Users of a small quadcopter change its battery through the belly, and this door closes the opening. Millimetres; z from the ground, x and y from the battery's centre, nose +y.

- The body's floor lies between z 2.4 and 3.5.
- The opening is 18.8 wide from its front edge at y 15.8 back to y −17.5. It then narrows to 14.1 at y −23.8, and a slot 6.4 wide runs on to y −26.3.
- The battery, 17 × 30, lies centrally with its underside at z 4.5, on a 1.0 thick foam pad.
- Behind the battery's plug there is free room from y −22.4 to −27, up to z 11.
- It opens with a thumbnail, without tools, and comes right off.
- In a hard landing the battery pushes on it with 2.5 N.
- The battery needs air from below.
- 200,000 a year.

Two edges have to hold 2.5 N, and only one of them has to move. In front, a tongue 6 mm wide reaches 1.5 mm past the door and rests on the body's floor, so the door hooks in and swings shut. Behind, a latch is moulded in one with the door.

The latch must give 0.45 mm. A single upright leg of this height would strain by about 2.6 %. I use the free room to fold the spring into a hairpin, two legs of 1.1 mm up to z 9.7. Both legs bend, so the strain is halved: 0.75 × 0.45 × 1.1 / 5.3² = 1.3 %. ABS stands that at every battery change. A ridge 0.5 mm proud of the belly takes the thumbnail.

The plate is 1.1 mm thick, flush with the floor, with 0.1 mm of play at its edges. Six slots of 7 × 1.8 mm let air to the battery.

CAD program (OpenSCAD, mm):

```openscad
// Battery door.

$fn = 96;
eps = 0.01;

plate = 1.1;  // the door's plate, the body's floor and the latch's legs
draft = 0.6;
play = 0.1;  // each side of what moves or drops in
belly_z = 2.4;
floor_z = belly_z + plate;
barb = 0.45;
catch_gap = 0.15;
cell_w = 17;
pouch_l = 28;
guard_l = 2;
cell_l = pouch_l + guard_l;

// it takes a pack of 18 x 31
bay_half = cell_w / 2 + 0.6;
bay_end = cell_l / 2 + 0.5;
bay_lead_in = 0.3;
bay_corner = 1.2;

door_half = bay_half + bay_lead_in - play;
door_front = bay_end + bay_lead_in - play;
door_waist_y = -17.5;
door_tail_half = 7;
door_tail_y = -23.7;
latch_half = 3;
latch_gap = 1.4;
latch_z = floor_z + 6.2;
latch_y = door_tail_y - latch_gap - plate;
door_tongue_half = 3;
door_tongue_l = 1.5;
door_vent_x = 6.4;
door_vent_size = [7, 1.8];

function lean(height, angle = draft) = height * tan(angle);

slope = lean(latch_z - belly_z);
front = door_front;

// A (y, z) profile drawn across the body, width wide about the middle.
module across(width) {
    rotate([90, 0, 90])
        linear_extrude(width, center = true)
            children();
}

module door_polygon() {
    polygon([
        [door_half, door_front],
        [-door_half, door_front],
        [-door_half, door_waist_y],
        [-door_tail_half, door_tail_y],
        [door_tail_half, door_tail_y],
        [door_half, door_waist_y]
    ]);
}

// Round at the front and the waist, sharp at the tail.
module door_outline() {
    r = bay_corner - play;
    hull() {
        offset(r = r) offset(delta = -r) door_polygon();
        intersection() {
            door_polygon();
            translate([-door_half, door_tail_y - 1])
                square([2 * door_half, door_waist_y - door_tail_y]);
        }
    }
}

// The plate narrows toward the belly.
module door_plate() {
    hull() {
        translate([0, 0, floor_z - eps])
            linear_extrude(eps) door_outline();
        translate([0, 0, belly_z])
            linear_extrude(eps) offset(delta = -lean(plate)) door_outline();
    }
}

// the tongue lies on the body's floor; its back slopes clear of the battery
module tongue() {
    across(2 * door_tongue_half)
        polygon([
            [front - 1.2, floor_z - eps],
            [front, floor_z - eps],
            [front, floor_z],
            [front + door_tongue_l, floor_z],
            [front + door_tongue_l, floor_z + 0.5],
            [front + door_tongue_l - 0.4, floor_z + plate],
            [front + 0.2, floor_z + plate],
            [front - 1.2, floor_z]
        ]);
}

module latch_gap_profile() {
    polygon([
        [door_tail_y, belly_z - 1],
        [door_tail_y, floor_z],
        [door_tail_y - slope, latch_z - plate - 0.3],
        [door_tail_y - slope - 0.3, latch_z - plate],
        [door_tail_y - latch_gap + slope + 0.3, latch_z - plate],
        [door_tail_y - latch_gap + slope, latch_z - plate - 0.3],
        [door_tail_y - latch_gap, floor_z],
        [door_tail_y - latch_gap, belly_z - 1]
    ]);
}

// hairpin latch with its barb and a ridge for a thumbnail
module latch() {
    inner = door_tail_y + plate;
    across(2 * latch_half)
        difference() {
            polygon([
                [inner, floor_z - eps],
                [inner, floor_z],
                [inner - slope, latch_z - 0.8],
                [inner - slope - 0.8, latch_z],
                [latch_y + slope + 0.8, latch_z],
                [latch_y + slope, latch_z - 0.8],
                [latch_y, floor_z + 2],
                [latch_y - play - barb, floor_z + catch_gap + 0.3],
                [latch_y - play - barb, floor_z + catch_gap],
                [latch_y, floor_z + catch_gap],
                [latch_y, belly_z - 0.5],
                [latch_y + plate, belly_z - 0.5],
                [latch_y + plate, floor_z - eps]
            ]);
            latch_gap_profile();
        }
}

// vents along the cell
module vents() {
    reach = (door_vent_size[0] - door_vent_size[1]) / 2;
    pitch = door_vent_size[0] + 1.5;
    for (x = [-door_vent_x, door_vent_x], row = [-1:1])
        translate([x, row * pitch, belly_z - eps])
            linear_extrude(plate + 2 * eps)
                hull()
                    for (end = [-reach, reach])
                        translate([0, end]) circle(d = door_vent_size[1]);
}

difference() {
    union() {
        door_plate();
        tongue();
        latch();
    }
    vents();
}
```
